The side burner of a barbecue has a round head made of two halves. Yours is the upper one, which spreads the gas into a ring of flames under a pan of up to 230 mm.

Heights are from the joint between the halves. The lower half has a flat flange, 94 mm across outside, round a chamber 74.4 mm wide; the two are welded gas-tight. Gas and air for 2.6 kW rise through a 20 mm tube in the middle. The finished head goes up through a 97 mm hole in the drip pan. A spark electrode's tip is fixed 42 mm from the axis, 7 mm up, and wants a gap of 3 to 5 mm. The pan's base is 39 mm up.

Expect 450 °C, boiled-over food and rain. 40,000 a year.

Spilt food and 450 °C call for stainless 304, which also draws well. The cap is a shallow dish of 0.8 mm sheet: drawn, trimmed to a 94 mm flange that matches the lower half, then pierced all round.

It is 76 mm across, which sets the spark gap at 42 − 38 = 4 mm. It is 12 mm high, leaving 27 mm between its top and the pan for the flames. The top is closed, so spills run off it and not into the burner.

The flames leave sideways through 30 ports of 3 mm, every 12°. They are about 8 mm apart, close enough for flame to pass from one to the next. Their area is 30 × 7.07 = 212 mm², or 12 W/mm² at full flame.

They sit at mid-height. The wall is straight for only 6.4 mm between its radii, so a 3 mm port leaves 1.7 mm above and below it.

The part in CadQuery (millimetres):

```python
"""Burner cap, drawn upside down: the joint is at z = 0 and the closed top at z = -12."""

import cadquery as cq

T = 0.8
HEAD_D = 94
HEAD_H = 12
CAP_D = 76
CAP_PORT = 3
CAP_PORTS = 30
LIP = 2.8
FOOT = 2

outer = CAP_D / 2
inner = outer - T
lip_r = inner + LIP
foot_r = inner - FOOT
foot_z = -HEAD_H + T + FOOT

# The pressed sheet: a closed cup with a flat flange around its mouth
cap = (
    cq.Workplane("XZ")
    .moveTo(0, -HEAD_H)
    .lineTo(foot_r, -HEAD_H)
    .tangentArcPoint((outer, foot_z), relative=False)
    .lineTo(outer, -LIP)
    .tangentArcPoint((lip_r, -T), relative=False)
    .lineTo(HEAD_D / 2, -T)
    .lineTo(HEAD_D / 2, 0)
    .lineTo(lip_r, 0)
    .tangentArcPoint((inner, -LIP), relative=False)
    .lineTo(inner, foot_z)
    .tangentArcPoint((foot_r, -HEAD_H + T), relative=False)
    .lineTo(0, -HEAD_H + T)
    .close()
    .revolve(360, (0, 0, 0), (0, 1, 0))
)

# Radial ports through the wall
ports = (
    cq.Workplane("XY", origin=(0, 0, -HEAD_H / 2))
    .polarArray(30, 0, 360, CAP_PORTS)
    .cylinder(12, CAP_PORT / 2, direct=cq.Vector(1, 0, 0), centered=(True, True, False))
)

result = cap.cut(ports)
```
